Please design the nut that keeps a crossed roller bearing on the output hub of a robot's shoulder drive.

Measure from the bearing's lower face, downward. The hub carries an M78 × 1 thread from there to 3.5 below, the last 0.7 of it chamfered. The bearing's inner ring is 80 mm in the bore and Ø86 outside at its face; the outer ring, which stands still, begins at Ø90. Fixed screw heads reach out to Ø80.5 and end 4 mm below the bearing's face, and the nut passes over them as the joint turns.

The hub tilts on the bearing with up to 123 Nm, in either direction. The nut runs in grease at up to 60°/s, and must come off again for service. 20 a year.

The space is a thin ring: less than 4 mm high, and between the thread and the edge of the bearing's inner ring. I turn, thread and part it from 7075 tube.

- **Height.** 3.5 mm uses the hub's whole thread and clears the fixed screw heads by 0.5.
- **Outside.** Ø85 presses on the inner ring only, and stays 2.5 mm short of the outer ring all round.
- **Load.** The tilt's highest pull, taken as if it acted all round, is 4 × 123 / 0.078 = 6.3 kN. Over a full thread of π × 78 × 2.8 = 686 mm² that is about 9 MPa, so a fine thread of this height is ample.
- **Spanner.** There is no room for flats. Four half-round notches, cut 1.5 deep into the rim with a Ø4 cutter, take a hook or pin spanner without adding height or diameter.
- **Locking.** A dry or greased thread alone can work loose as the tilt reverses, and half a turn back, 0.5 mm, brings the nut onto the fixed screw heads. So it goes on with both threads degreased and a drop of low-strength threadlocker at four places round the nut's own, where the hub's thread pushes any surplus away from the bearing. It needs its activator, as aluminium cures it slowly, and the grease goes in only once it has cured. The spanner still breaks that for service.

CAD program (OpenSCAD, mm):

```openscad
// Large ring nut. z = 0 is its lower face, 3.5 below the bearing's; z runs up, and the face at z = 3.5 presses on the inner ring.

$fn = 360;

NUT_T = 3.5;
NUT_NOTCH_D = 4;
NUT_NOTCHES = 4;

bore = 80;  // of the crossed roller bearing
track_d = bore + 5;
nut_thread = bore - 2;

chamfer = 0.3;
eps = 0.01;

module ring_nut_section() {
    polygon([
        [nut_thread / 2, 0],
        [track_d / 2, 0],
        [track_d / 2, NUT_T - chamfer],
        [track_d / 2 - chamfer, NUT_T],
        [nut_thread / 2, NUT_T]
    ]);
}

module nut_notches() {
    for (k = [0 : NUT_NOTCHES - 1])
        rotate([0, 0, k * 360 / NUT_NOTCHES])
            translate([(track_d + 1) / 2, 0, -eps])
                cylinder(d = NUT_NOTCH_D, h = NUT_T + 2 * eps);
}

// It goes on with low-strength threadlocker, on degreased threads.
module ring_nut() {
    difference() {
        rotate_extrude() ring_nut_section();
        nut_notches();
    }
}

ring_nut();
```
